Design the arm-side half of a split outer bearing ring for a robot joint. It closes a row of crossed rollers and holds the shaft seal. Depths run from the split toward the arm, in mm.

- Rollers: 42, Ø6 x 5.8, axes at 45°, on an 81 circle at depth 0.
- Front half: Ø112 outside. On a 104 circle it has sixteen clearance holes for M4 screws, four M3 threads and four 4 mm pins that stand 6 proud. Threads and pins alternate every 45°, midway between M4 holes. A 93 x 1.5 O-ring, in a groove from Ø93 to Ø97.2 in its split face, seals against this part.
- The M4 screws are 25 long, with Ø7 heads 4 high, and must reach depth −17.5.
- The M3 screws are 12 long, with heads 3 high, and must reach depth −7.7.
- Seal: 75 x 90 x 6, pressed in from the arm side.
- The arm's plate turns at depth 13 and may cover the whole end.
- Inner ring: Ø79 beside the rollers.
- 22.5 kN static, 280 N m tilt. Dusty air outside, grease inside. 3,000 a year.

Everything here must stay below the arm plate at depth 13. The screwed rim is 7.5 mm thick, which lets the M4 screws reach depth −17.5. Their heads end at 11.5, and the seal boss ends at 12.

The boss is Ø96, 0.5 mm inside the M4 heads, and leaves a 3 mm wall round the seal. The seat is 6.3 mm deep, so the seal sits just below the edge, and a 20° lead-in guides it. The M3 heads are sunk 3.2 mm, which gives their screws the required reach. Their counterbores pass the boss by 1 mm, so they need a slim bit.

The steel is 100Cr6, turned from tube and drilled soft. The 45° raceway cone is then induction hardened and ground from the open split face. The Ø3.99 pin holes are finished in line with the front half, each within a 0.01 mm zone, so that all four pins enter together.

The part in CadQuery (millimetres):

```python
"""Rear outer ring, about the Z axis. The split, depth 0, lies at Z = 44, and +Z points to the arm."""

import math
import cadquery as cq

FINE_EDGE = 0.3
QUENCH_R = 0.5  # inside corners of hardened rings
BODY_D = 112
SEAT_UNDER = 0.01  # comes off the hole, for a press fit
SEAM_Z = 44
OUTER_END = 51.5
BEARING_SCREWS = 16  # class 12.9 at 4 N m, with thread locker
BEARING_PCD = 104
BEARING_HOLE_D = 4.6
ROLLER_PCD = 81
ROLLER_D = 6  # picked by grade for a light preload
VEE = ROLLER_D / math.sqrt(2)  # from a roller's centre to the apex of a groove
OUTER_LAND_D = 82.5
JOIN_SCREWS = 4
JOIN_START = 180 / BEARING_SCREWS
JOIN_HOLE_D = 3.4
JOIN_SINK_D = 6
JOIN_SINK_DEPTH = 3.2
SEAM_DOWELS = 4
SEAM_DOWEL_START = JOIN_START + 180 / JOIN_SCREWS
SEAM_DOWEL_D = 4
SEAM_DOWEL_SEAT_D = SEAM_DOWEL_D - SEAT_UNDER
SEAL_OD = 90
SEAL_W = 6  # a slim series for reducer bearings, narrower than DIN 3760
SEAL_BOSS_D = 96
SEAL_BOSS_END = 56
SEAL_FLOOR = SEAL_BOSS_END - SEAL_W - 0.3
SEAL_LEAD_L = 1.2  # 20 degree lead-in, in the seal's bore
SEAL_LEAD = SEAL_LEAD_L * math.tan(math.radians(20))

body, land, apex, boss, seat = BODY_D / 2, OUTER_LAND_D / 2, ROLLER_PCD / 2 + VEE, SEAL_BOSS_D / 2, SEAL_OD / 2
ring = (
    cq.Workplane("XZ")
    .moveTo(apex, SEAM_Z)
    .lineTo(body - FINE_EDGE, SEAM_Z)
    .lineTo(body, SEAM_Z + FINE_EDGE)
    .lineTo(body, OUTER_END - FINE_EDGE)
    .lineTo(body - FINE_EDGE, OUTER_END)
    .lineTo(boss + QUENCH_R, OUTER_END)
    .tangentArcPoint((-QUENCH_R, QUENCH_R))
    .lineTo(boss, SEAL_BOSS_END - FINE_EDGE)
    .lineTo(boss - FINE_EDGE, SEAL_BOSS_END)
    .lineTo(seat + SEAL_LEAD, SEAL_BOSS_END)
    .lineTo(seat, SEAL_BOSS_END - SEAL_LEAD_L)
    .lineTo(seat, SEAL_FLOOR + QUENCH_R)
    .tangentArcPoint((-QUENCH_R, -QUENCH_R))
    .lineTo(land, SEAL_FLOOR)
    .lineTo(land, SEAM_Z + apex - land)
    .close()
    .revolve(360, (0, 0, 0), (0, 1, 0))
)

# screw holes, from the outer end
ring = (
    ring.copyWorkplane(cq.Workplane("XY", origin=(0, 0, OUTER_END)))
    .polarArray(BEARING_PCD / 2, 0, 360, BEARING_SCREWS)
    .hole(BEARING_HOLE_D)
    .polarArray(BEARING_PCD / 2, JOIN_START, 360, JOIN_SCREWS)
    .cboreHole(JOIN_HOLE_D, JOIN_SINK_D, JOIN_SINK_DEPTH)
)

# dowel holes, from the split; this plane faces -Z, so its angles run the other way
seam = cq.Plane(origin=(0, 0, SEAM_Z), xDir=(1, 0, 0), normal=(0, 0, -1))
ring = (
    ring.copyWorkplane(cq.Workplane(seam))
    .polarArray(BEARING_PCD / 2, -SEAM_DOWEL_START, 360, SEAM_DOWELS)
    .cskHole(SEAM_DOWEL_SEAT_D, SEAM_DOWEL_SEAT_D + 2 * FINE_EDGE, 90)
)

result = ring
```
